Design the forearm of a 10 kg welding robot, 300 a year. Every kilogram here loads the shoulder.

Datum: centre of the rear mounting face, distances forward. Right and left are as seen from the front; 0° points right. Rear flange: eight M6 on a 118 mm circle from 22.5°, 6 mm dowel on the same circle at 0°, 76 mm spigot. Leads enter through the middle.

The wrist axis crosses at 512 mm. The wrist is 97 mm wide, 58 mm in radius, and swings ±120°, needing 94 mm clear behind its axis. A 6 mm pin, laid in notches of the right prong and the wrist, sets its zero; the pin's middle lies 58 mm above the axis. On the right, a reducer with a 74 mm body and twelve M3 on 84 mm seats 57 mm from the centre plane. On the left sits a bearing, 100 mm outside, 52 to 62 mm out; it must not locate the wrist sideways.

Two 60 mm square motors, 108 mm long, with plugs that stand 12 mm out to the rear, lie crosswise at 358 mm (right) and 257 mm (left), on sliding plates 57 mm out, each held by four M4 at 52 mm lengthwise and 78 mm upright. Their belts run outside the plates and need dust-tight covers.

Steady bending at the rear is about 130 N m, peak twist 98 N m.

Lightness and a hollow shape point to a cored A356 sand casting. It starts as a tube about 92 mm outside and 80 mm inside, widening into a fork. Bending there gives 130,000 / 32,700 = 4 MPa, so the 6 mm wall is set by casting and stiffness, not strength.

The fork's gap is 100 mm, 1.5 mm more than the wrist on each side, and reaches 110 mm behind the axis. The prongs are 148 mm over their outer faces. Each has a belt pocket with a flat 9 mm rim, tapped for ten M4 cover screws. One window, 181 × 66 mm, lets both motors in from their own sides.

The reducer's seat locates the wrist. The bearing's bore runs straight through, with no shoulder, so its outer ring can float.

The core needs support at the fork, which leaves a 70 mm hole to be plugged. The rear flange is 12 mm thick, and its screws go in from the front.

The part in FreeCAD (millimetres):

```python
"""Forearm. The origin lies on the roll axis, 128 behind the rear mounting face; forward is -y, up is +z, and right, seen from the front, is +x."""

import math
import FreeCAD as App
import Part
from FreeCAD import Vector

FOREARM = 640
PITCH = {3: 0.5, 4: 0.7}
CLEARANCE = {6: 6.6}
LEAD_IN = 0.5
BEARING_GRIP = 0.02
DRAFT, STOCK = 1.5, 3  # castings: degrees from the parting; stock in cored seats
RIGHT = Vector(1, 0, 0)
LEFT = Vector(-1, 0, 0)
BACK = Vector(0, 1, 0)
FRONT = Vector(0, -1, 0)
UP = Vector(0, 0, 1)
GAUGE_D = 6  # each axis is at zero when a pin of this size lies in the notches on both sides of its joint


def face(origin, out):
    """A face through origin that looks along out; its own x is the link's x, or the link's y on side faces."""
    x_dir = BACK if out.x else RIGHT
    return App.Placement(Vector(*origin), App.Rotation(x_dir, out.cross(x_dir), out))


def circle_of(pcd, count, start=0):
    return [(pcd / 2 * math.cos(a), pcd / 2 * math.sin(a)) for a in (math.radians(start + k * 360 / count) for k in range(count))]


def corners(x, y):
    return [(x, y), (-x, y), (-x, -y), (x, -y)]


def spun(on, points):
    """A solid of revolution about the normal of a face, from (radius, z)."""
    line = [Vector(r, 0, z) for r, z in points]
    section = Part.Face(Part.makePolygon(line + line[:1]))
    return section.revolve(Vector(0, 0, 0), UP, 360).transformed(on.toMatrix())


def holes(on, spots, line):
    places = [on * App.Placement(Vector(x, y, 0), App.Rotation()) for x, y in spots]
    return [spun(place, [(0, 0), *line, (0, line[-1][1])]) for place in places]


def tap_drill(d, pitch):
    return math.ceil(round((d - pitch) * 10, 3)) / 10


def tapped(on, spots, d, depth, through=False):
    line = [(d / 2, 0), (d / 2, -depth)]
    if not through:  # the drill goes deeper than the tap
        pilot = tap_drill(d, PITCH[d]) / 2
        line += [(pilot, -depth), (pilot, -depth - 2 * PITCH[d])]
    return holes(on, spots, line)


def clear(on, spots, screw, depth):
    """Through holes for screws."""
    return holes(on, spots, [(CLEARANCE[screw] / 2, 0), (CLEARANCE[screw] / 2, -depth)])


def reamed(on, spots, d, depth):
    return holes(on, spots, [(d / 2, 0), (d / 2, -depth)])


def bore(on, d, depth):
    r = d / 2
    return spun(on, [(0, 0), (r + LEAD_IN, 0), (r, -LEAD_IN), (r, -depth), (0, -depth)])


def notch_cutter(on, angle, r, out, depth):
    """A slot with a round end, from the rim of a face inward."""
    w = GAUGE_D / 2
    a, b, c, d = Vector(out, w, 0), Vector(r, w, 0), Vector(r, -w, 0), Vector(out, -w, 0)
    outline = Part.Wire([Part.LineSegment(a, b).toShape(), Part.Arc(b, Vector(r - w, 0, 0), c).toShape(),
                         Part.LineSegment(c, d).toShape(), Part.LineSegment(d, a).toShape()])
    place = on * App.Placement(Vector(0, 0, 0), App.Rotation(UP, angle))
    return Part.Face(outline).extrude(Vector(0, 0, -depth)).transformed(place.toMatrix())


def core_print(on, d, start, end):
    """A round core from start to end along a face's normal; its outer end is coned, for draft."""
    return spun(on, [(0, start), (d / 2, start), (d / 2 - 0.03 * (end - start), end), (0, end + 0.03 * d)])


def rounded_box(on, width, height, radius):
    arcs = []
    for k, (x, y) in enumerate(corners(width / 2 - radius, height / 2 - radius)):
        angles = [math.radians(90 * k + t) for t in (0, 45, 90)]
        arcs.append([Vector(x + radius * math.cos(a), y + radius * math.sin(a), 0) for a in angles])
    edges = []
    for a, b in zip(arcs, arcs[1:] + arcs[:1]):
        edges += [Part.Arc(*a).toShape(), Part.LineSegment(a[2], b[0]).toShape()]
    return Part.Face(Part.Wire(edges)).transformed(on.toMatrix())


def lean(height):
    return height * math.tan(math.radians(DRAFT))


def spline(points, start, end):
    """A cubic edge through points at the parameters 0, 1, 2..., with the given derivatives at its ends."""
    last = len(points) - 2
    first_pole = points[0] + start * (1 / 3)
    g, h, solved = first_pole, 0, []
    for k in range(1, last + 1):
        before, after = 1 / 4 if k == 1 else 1 / 6, 1 / 4 if k == last else 1 / 6
        pivot = 1 - before - after - before * h
        g, h = (points[k] - g * before) * (1 / pivot), after / pivot
        solved.append((g, h))
    poles = [points[-1], points[-1] - end * (1 / 3)]
    for g, h in reversed(solved):
        poles.append(g - poles[-1] * h)
    poles += [first_pole, points[0]]
    curve = Part.BSplineCurve()
    curve.buildFromPolesMultsKnots(poles[::-1], [4] + [1] * last + [4], [float(k) for k in range(len(points))], False, 3)
    return curve.toShape()


def section_at(x, y0, y1, z0, z1, n, slope):
    """The outline at distance x: widest on the parting z = 0; n is 2 for an ellipse and 6 for nearly square."""
    y, half, edges = (y0 + y1) / 2, (y1 - y0) / 2, []
    for high in (z1, z0):
        inward = min(slope * abs(high), 0.6 * half)
        turns = [k * math.pi / 400 for k in range(401)]
        rise = [abs(math.sin(t)) ** (2 / n) if 0 < k < 400 else 0 for k, t in enumerate(turns)]
        fine = [Vector(y + (half - inward * r) * math.copysign(abs(math.cos(t)) ** (2 / n), math.cos(t)), -x, high * r) for t, r in zip(turns, rise)]
        run = [0]
        for a, b in zip(fine, fine[1:]):
            run.append(run[-1] + (b - a).Length)
        points = [fine[0]]
        for k in range(1, 12):
            s = run[-1] * k / 12
            i = max(j for j, length in enumerate(run) if length <= s)
            points.append(fine[i] + (fine[i + 1] - fine[i]) * ((s - run[i]) / (run[i + 1] - run[i])))
        points.append(fine[-1])
        ways = [Vector(-inward, 0, way * high).normalize() * (run[-1] / 12) for way in (1, -1)]
        edges.append(spline(points, *ways))
    return Part.Wire(edges)


def even(rows, count=14):
    """Rows at even steps, on curves that pass through the given ones and never overshoot them."""
    steps = [math.hypot(b[0] - a[0], max(abs(v - u) for u, v in zip(a[1:5], b[1:5]))) for a, b in zip(rows, rows[1:])]
    rates = [[(v - u) / h for u, v in zip(a, b)] for a, b, h in zip(rows, rows[1:], steps)]
    slopes = [rates[0], *([2 * p * q / (p + q) if p * q > 0 else 0 for p, q in zip(a, b)] for a, b in zip(rates, rates[1:])), rates[-1]]
    out = []
    for i in range(count):
        s, k = i * sum(steps) / (count - 1), 0
        while k < len(steps) - 1 and s > steps[k]:
            s, k = s - steps[k], k + 1
        t, h = s / steps[k], steps[k]
        out.append([(1 + 2 * t) * (1 - t) ** 2 * a + t * (1 - t) ** 2 * h * p + t * t * (3 - 2 * t) * b + t * t * (t - 1) * h * q
                    for a, b, p, q in zip(rows[k], rows[k + 1], slopes[k], slopes[k + 1])])
    return out


def body(rows, wall=0):
    """A smooth solid along the forearm through rows (x, y0, y1, z0, z1, n); with a wall, the room inside it."""
    near = [(rows[max(k - 1, 0)], rows[min(k + 1, len(rows) - 1)]) for k in range(len(rows))]
    rows = [(r[0], *(r[i] + wall * math.hypot(1, (b[i] - a[i]) / (b[0] - a[0])) * (1 if i % 2 else -1) for i in range(1, 5)), r[5]) for r, (a, b) in zip(rows, near)]
    return Part.makeLoft([section_at(*r, lean(1)) for r in even(rows)], True, False, False, 8)


# strain wave reducer, hollow unit 20, 80 to 1, 34 N m, 51.5 long, input on two ball bearings, crossed roller output
J5_GEAR = {"pcd": 84, "screw": 3, "body": 74}
WAVE_SCREWS = 12
BELT_PITCH = 3
MOTOR_TEETH, BELTS = 30, {"J5": (140, 44), "J6": (200, 30)}


def belt_centres(joint):
    teeth, driven = BELTS[joint]
    r1, r2, c = MOTOR_TEETH * BELT_PITCH / math.tau, driven * BELT_PITCH / math.tau, teeth * BELT_PITCH / 2
    for _ in range(30):
        a = math.asin((r1 - r2) / c)
        c = (teeth * BELT_PITCH - r1 * (math.pi + 2 * a) - r2 * (math.pi - 2 * a)) / (2 * math.cos(a))
    return c


WRIST_PLATE_SLOTS = corners(26, 39)
ROOT_Y, ROOT_R, ROOT_NECK, ROOT_T, ROOT_PILOT, ROOT_PCD = -128, 66, 51, 12, 76, 118  # the forearm's flange
ROOT_SCREWS = circle_of(ROOT_PCD, 8, 22.5)  # they go in from the front, so forearm and wrist come off as one unit
ROOT_DOWEL, DOWEL = circle_of(ROOT_PCD, 1), (6, 16)  # clocks the forearm on the roll flange
# rows: distance, left, right, bottom, top, fullness
FOREARM_ROWS = [(134, -47, 47, -47, 47, 2), (165, -46, 46, -46, 46, 2), (215, -50, 50, -47, 47, 2.2), (275, -61, 61, -50, 50, 2.8),
                (330, -69, 69, -52, 52, 3.6), (375, -70, 70, -53, 53, 4)]
FORK_X, FORK_GAP, FORK_DEPTH, FORK_WALL = 74, 50, 110, 6  # half widths over the prongs and between them
CHEEK = ((-FOREARM, 60), (-350, 56))  # the covers' outline: y and radius of each end
BELT_FLOOR, BELT_RIM, POCKET_RIM, MOTOR_WINDOW = 57, 10, 9, (-519, -338, 33)
ACCESS_D, ACCESS_FACE, ACCESS_WALL = 70, face((0, FORK_DEPTH - FOREARM, 0), FRONT), FORK_WALL + 2  # the core's print leaves a hole in the fork, which is plugged
J5_MOTOR_Y, J6_MOTOR_Y = belt_centres("J5") - FOREARM, belt_centres("J6") - FOREARM
ROOT_FACE = face((0, ROOT_Y, 0), BACK)
WRIST_BEARING = (80, 100, 10)
WRIST_BEARING_X, BOSS_POCKET_Y = -52, -535  # its inner side, set by the wrist; the middle of the belt pocket's round end beside its boss
BOSS_X = WRIST_BEARING[2] - WRIST_BEARING_X


def cheek_radius(y):
    (y0, r0), (y1, r1) = CHEEK
    return r0 + (r1 - r0) * (y - y0) / (y1 - y0)


NOTCH_SPOTS = [(-590, 90), (-490, 90), (-390, 90), (CHEEK[0][0], 135), (CHEEK[1][0], 45)]
COVER_SCREWS = [(y + (cheek_radius(y) - BELT_RIM / 2) * math.cos(math.radians(angle)),
                 side * (cheek_radius(y) - BELT_RIM / 2) * math.sin(math.radians(angle))) for y, angle in NOTCH_SPOTS for side in (1, -1)]
J5_CASE_FACE = face((BELT_FLOOR, -FOREARM, 0), RIGHT)
FOREARM_BORES = [bore(ROOT_FACE, ROOT_PILOT, 5),
                 bore(J5_CASE_FACE, J5_GEAR["body"], BELT_FLOOR - FORK_GAP),
                 bore(face((-BOSS_X, -FOREARM, 0), LEFT), WRIST_BEARING[1] + BEARING_GRIP, BOSS_X - FORK_GAP)]  # bored through: the reducer locates the wrist, and the outer ring floats
FOREARM_HOLES = [*clear(ROOT_FACE, ROOT_SCREWS, 6, ROOT_T), *reamed(ROOT_FACE, ROOT_DOWEL, DOWEL[0], ROOT_T),
                 *tapped(J5_CASE_FACE, circle_of(J5_GEAR["pcd"], WAVE_SCREWS, 15), J5_GEAR["screw"], BELT_FLOOR - FORK_GAP, True),
                 *tapped(face((BELT_FLOOR, J5_MOTOR_Y, 0), RIGHT), WRIST_PLATE_SLOTS, 4, BELT_FLOOR - FORK_GAP, True),
                 *tapped(face((-BELT_FLOOR, J6_MOTOR_Y, 0), LEFT), WRIST_PLATE_SLOTS, 4, BELT_FLOOR - FORK_GAP, True),
                 *tapped(face((FORK_X, 0, 0), RIGHT), COVER_SCREWS, 4, 9), *tapped(face((-FORK_X, 0, 0), LEFT), COVER_SCREWS, 4, 9)]
J5_NOTCH = notch_cutter(face((FORK_X, -FOREARM, 0), RIGHT), 90, 58, 66, FORK_X - FORK_GAP + 2)


def cheek(x, inset=0, front=CHEEK[0][0]):
    """The outline of a prong and its cover: two circles and their tangents."""
    (y0, r0), (y1, r1) = [(y, cheek_radius(y) - inset) for y in (front, CHEEK[1][0])]
    s = (r0 - r1) / (y1 - y0)
    t = math.sqrt(1 - s * s)
    a, b = Vector(x, y0 + r0 * s, r0 * t), Vector(x, y1 + r1 * s, r1 * t)
    c, d = Vector(x, b.y, -b.z), Vector(x, a.y, -a.z)
    return Part.Face(Part.Wire([Part.LineSegment(d, c).toShape(), Part.Arc(c, Vector(x, y1 + r1, 0), b).toShape(),
                                Part.LineSegment(b, a).toShape(), Part.Arc(a, Vector(x, y0 - r0, 0), d).toShape()]))


BELT_POCKETS = [(1, BELT_FLOOR, -FOREARM), (-1, -BOSS_X, -FOREARM), (-1, -BELT_FLOOR, BOSS_POCKET_Y)]  # side, floor, middle of the round front end


def belt_pocket(x, front, stock=0):
    return cheek(x, POCKET_RIM + stock, front)


def forearm_skin():
    gap = FOREARM - FORK_DEPTH + 100
    skin = cheek(-FORK_X).extrude(Vector(2 * FORK_X, 0, 0))
    skin = skin.fuse(body(FOREARM_ROWS))
    skin = skin.fuse(spun(ROOT_FACE, [(0, -ROOT_T - 7), (42, -ROOT_T - 7), (ROOT_NECK, -ROOT_T - 3), (ROOT_NECK, -ROOT_T), (ROOT_R, -ROOT_T), (ROOT_R, 0), (0, 0)]))
    sections = [rounded_box(face((0, -gap, z), UP), 2 * FORK_GAP + 2 * lean(abs(z)), 200 + 2 * lean(abs(z)), 24).OuterWire for z in (-70, 0, 70)]
    return skin.removeSplitter().cut(Part.makeLoft(sections, True, True))


def forearm_prints():
    sides = [belt_pocket(x + side * STOCK, front, STOCK).extrude(Vector(side * (FORK_X + 26 - STOCK) - x, 0, 0)) for side, x, front in BELT_POCKETS]
    access = spun(ACCESS_FACE, [(0, -ACCESS_WALL - 4), (ACCESS_D / 2, -ACCESS_WALL - 4), (ACCESS_D / 2, 6), (ACCESS_D / 2 - 1, 30), (0, 32)])
    return [core_print(ROOT_FACE, ROOT_PILOT - 2 * STOCK, -20, 34), access, *sides]


def forearm_room():
    y0, y1, half = MOTOR_WINDOW
    room = body([(146, *FOREARM_ROWS[0][1:]), *FOREARM_ROWS[1:]], FORK_WALL)
    room = room.cut(Part.makeBox(200, 120, 120, Vector(-100, -380, -60)))  # the belt floors run on to the covers' ends
    room = room.fuse(body([(255, -50, 50, -42, 42, 2.6), (290, -49, 49, -44, 44, 3.2), (330, -49, 49, -46, 46, 4), (370, -48, 48, -46, 46, 4)]))
    inside = rounded_box(face((0, y1 - 4, 0), BACK), 2 * FORK_GAP, 2 * (CHEEK[1][1] - FORK_WALL), 4)
    room = room.fuse(inside.extrude(Vector(0, FORK_DEPTH + FORK_WALL + 2 - FOREARM - y1 + 4, 0)))
    window = rounded_box(face((-BELT_FLOOR - 8, (y0 + y1) / 2, 0), RIGHT), y1 - y0, 2 * half, 6)
    room = room.fuse(window.extrude(Vector(2 * (BELT_FLOOR + 8), 0, 0)))
    for end in forearm_prints():
        room = room.fuse(end)
    return room.removeSplitter()


forearm = forearm_skin().cut(forearm_room())
for side, x, front in BELT_POCKETS:
    forearm = forearm.cut(belt_pocket(x, front).extrude(Vector(side * 30, 0, 0)))
forearm = forearm.removeSplitter()
for cutter in FOREARM_BORES:
    forearm = forearm.cut(cutter)
forearm = forearm.cut([*FOREARM_HOLES, J5_NOTCH])

result = forearm.removeSplitter()
Part.show(result)
```
